A robot's battery is locked by a steel bolt that drops from its underside. Design the stop on the deck that the bolt catches on. Distances are from the locked bolt's axis and the deck's top face; the battery leaves to the left.

- The bolt is 6 mm across and ends 1 mm above the deck.
- The stop must hold against a pull of 150 N.
- The 2 mm deck has two slots, 4.5 mm wide, 10.3 mm to the left and 0.5 and 11.5 mm ahead of the axis. They allow 1.5 mm of setting either way, to take up play.
- Screws are reached only from below.
- A rubber lip on the battery passes 5.4 mm above the deck.
- A hook on the battery runs past 6.6 mm behind the axis. When the battery is slid on from the left, the hook may arrive up to 8 mm further ahead, and the battery's rail then gathers it.
- Wet and dirty surroundings; 200 a year.

Since only the underside is open to a hex key, the stop carries its own threads: two M4 holes, 11 mm apart, drilled and tapped in a laser-cut block of 304. Stainless needs no coating that the bolt would wear off.

At 5 mm thick it passes under the rubber lip and overlaps the bolt by 4 mm.

The outline is 22 × 14 mm. Its rear end lies 5 mm behind the bolt's axis, so the bolt meets a full face, and 1.6 mm remain to the passing hook. One screw stands almost in the line of the pull, so the block hardly twists.

The rear left corner is cut off at 45°, 7 mm along each side, for a battery that is slid on out of line. With a square corner, a hook that arrives more than 1.6 mm too far ahead would butt against the left face, though the rail would gather it from 8 mm. The cut leads the hook past from 1.6 + 7 = 8.6 mm, and 1.9 mm of steel remain beside the thread. The screws would also take the block turned round, so the fitter must set the cut corner to the rear left.

At mid-setting there is 0.3 mm between bolt and face. The slots let the fitter close it. Two M4 screws at 2 kN each hold about 600 N by friction, four times the pull.

The part in build123d (millimetres):

```python
"""The stop, about the middle of its underside, which lies on the deck 6 ahead of the locked bolt's axis and 10.3 to its left; x points to the rear, y to the right."""

from build123d import *

STRIKE_SIZE = (22, 14, 5)
STRIKE_BEVEL = 7  # along each side of the rear left corner; it leads the battery's hook past
STRIKE_HOLES = [(-5.5, 0), (5.5, 0)]
Z = Vector(0, 0, 1)
ADD, CUT = Mode.ADD, Mode.SUBTRACT
FROM_FLOOR = (Align.CENTER, Align.CENTER, Align.MIN)


def rounded(length, width, r, plane=Plane.XY, at=((0, 0),)):
    with BuildSketch(plane) as sketch:
        with Locations(*at):
            RectangleRounded(length, width, r)
    return sketch.sketch


def facing(at, way):
    """The place of a part whose own z points along way."""
    return Plane(at, z_dir=way).location


def rods(places, way, d, length, mode=ADD):
    with Locations(*[facing(at, way) for at in places]):
        Cylinder(d / 2, length, align=FROM_FLOOR, mode=mode)


def holes(places, way, d, depth):
    rods(places, way, d, depth, CUT)


with BuildPart() as part:
    extrude(rounded(*STRIKE_SIZE[:2], 1), STRIKE_SIZE[2])
    split(bisect_by=Plane((STRIKE_SIZE[0] / 2 - STRIKE_BEVEL, -STRIKE_SIZE[1] / 2, 0), z_dir=Vector(-1, 1, 0)))
    holes([(*p, 0) for p in STRIKE_HOLES], Z, 4, STRIKE_SIZE[2])

result = part.part
```
